Three M12 plugs bring power and signals to a machine head. This part holds them on the head's flat flank, over a small circuit board. Datum: middle of its lower edge on the flank, X along it, Y up, Z outward.

- Flank: M3 threads at (±26, 10.6); two cables emerge at (3.5, 17.5).
- Room: X ±40, Y 0 to 60, cut off by the line X + Y = 74.
- Plug shells: M12 × 1, threaded tail 7 mm, hexagon 17.5 across its trimmed corners.
- Plug inserts: soldered to the board, which must lie 8 mm behind the outer face. Their collars, 11 × 0.9, stand on it.
- Board: 1.6 thick, with cable connectors 5.5 high on its back.
- A rubber gasket, 1 mm thick, lies against the flank.
- Coolant spray, IP67; 300 a year.

The stack sets the thickness. The board lies 8 mm in, is 1.6 thick and carries 5.5 of connectors; 2.9 more for the cables makes 18 mm. I mill the block from 6061-T6 flat bar in two set-ups and anodise it black.

The cavity is 10 deep, and the board is screwed to its roof with two M2.5 screws. Under the plugs the roof is cut 1 mm deeper. That makes room for the inserts' collars, keeps solder and tracks off the metal, and leaves a 7 mm wall to match the shells' tails.

Two plugs sit below at X ±14.1 and one above them in the middle, the nearest about 21 mm apart, so the hexagons keep 3.5 mm between them. The outline follows this triangle.

Round the back runs a recess 0.8 deep with a rim 0.8 wide. The rim seats on the flank and limits the gasket's squeeze to 20 %.

The model, in FreeCAD:

```python
"""Connector block."""

import FreeCAD as App
import Part
from FreeCAD import Vector
from math import sin, tan

LEAD_IN = 0.5
# Threads: d, pitch, core
M2_5 = (2.5, 0.45, 2.05)
M12_FINE = (12, 1, 11)  # IEC 61076-2-101
BLOCK_T = 18
BLOCK_OUTLINE = [(21.2, 0), (32.5, 11.3), (4.5, 39.3)]
BLOCK_R = 2.5
BLOCK_CAVITY, BLOCK_CAVITY_DEPTH, BLOCK_CAVITY_R = [(19, 3), (22.5, 6.5), (22.5, 16), (4, 35)], 10, 3.5  # the junction board lies on its roof
BLOCK_RELIEF, BLOCK_RELIEF_DEPTH = [(21, 3.2), (21, 16.5), (7, 16.5), (7, 32)], 11  # under the plugs and the board's tracks
BLOCK_SCREWS, BLOCK_SCREW_SEAT = [(26, 10.6), (-26, 10.6)], 11
SIGNAL_PLUGS, SUPPLY_PLUG = [(-14.1, 9.8), (14.1, 9.8)], (0, 25.3)
REBATE_DEPTH = 0.8
REBATE_RIM = 0.8
JUNCTION_SCREWS = [(12.8, 19.6), (-12.8, 19.6)]
UP, DOWN = Vector(0, 0, 1), Vector(0, 0, -1)


def tapped(at, along, thread, length, depth=None):
    d, pitch, core = thread
    hole = Part.makeCylinder(core / 2, depth or length + 3 * pitch, at, along)
    return hole.fuse(Part.makeCylinder(d / 2, length, at, along)).removeSplitter()


def rounded(corners, radius):
    points = [Vector(x, y, 0) for x, y in corners]
    arcs = []
    for i, corner in enumerate(points):
        back = (points[i - 1] - corner).normalize()
        ahead = (points[(i + 1) % len(points)] - corner).normalize()
        half_angle = back.getAngle(ahead) / 2
        setback = radius / tan(half_angle)
        middle = (back + ahead).normalize() * (radius / sin(half_angle) - radius)
        arcs.append((corner + back * setback, corner + middle, corner + ahead * setback))
    edges = []
    for i, (start, middle, end) in enumerate(arcs):
        edges.append(Part.Arc(start, middle, end).toShape())
        edges.append(Part.LineSegment(end, arcs[(i + 1) % len(arcs)][0]).toShape())
    return Part.Face(Part.Wire(edges))


def both_sides(half):
    return half + [(-x, y) for x, y in reversed(half)]


def block_outline(inset=0):
    outline = rounded(both_sides(BLOCK_OUTLINE), BLOCK_R)
    if inset:
        outline = outline.makeOffset2D(-inset)
    return outline


def block_cavity():
    return rounded(both_sides(BLOCK_CAVITY), BLOCK_CAVITY_R)


def block_relief():
    return rounded(both_sides(BLOCK_RELIEF), BLOCK_CAVITY_R)


def connector_block_holes():
    wall = BLOCK_T - BLOCK_RELIEF_DEPTH
    return [*[tapped(Vector(x, y, BLOCK_T), DOWN, M12_FINE, wall + 2, wall + 2.5) for x, y in (*SIGNAL_PLUGS, SUPPLY_PLUG)],
            *[tapped(Vector(x, y, BLOCK_CAVITY_DEPTH), UP, M2_5, 5.2) for x, y in JUNCTION_SCREWS],
            *[Part.makeCylinder(3.4 / 2, BLOCK_T + 0.5, Vector(x, y, BLOCK_T), DOWN) for x, y in BLOCK_SCREWS],
            *[Part.makeCylinder(6 / 2, BLOCK_T - BLOCK_SCREW_SEAT, Vector(x, y, BLOCK_T), DOWN) for x, y in BLOCK_SCREWS]]


block = block_outline().extrude(UP * BLOCK_T)
block = block.makeChamfer(LEAD_IN, [e for e in block.Edges if e.CenterOfMass.z > BLOCK_T - 0.01])
block = block.cut(block_outline(REBATE_RIM).extrude(UP * REBATE_DEPTH))
block = block.cut(block_cavity().extrude(UP * BLOCK_CAVITY_DEPTH))
block = block.cut(block_relief().extrude(UP * BLOCK_RELIEF_DEPTH))
for hole in connector_block_holes():
    block = block.cut(hole)

result = block
Part.show(result)
```
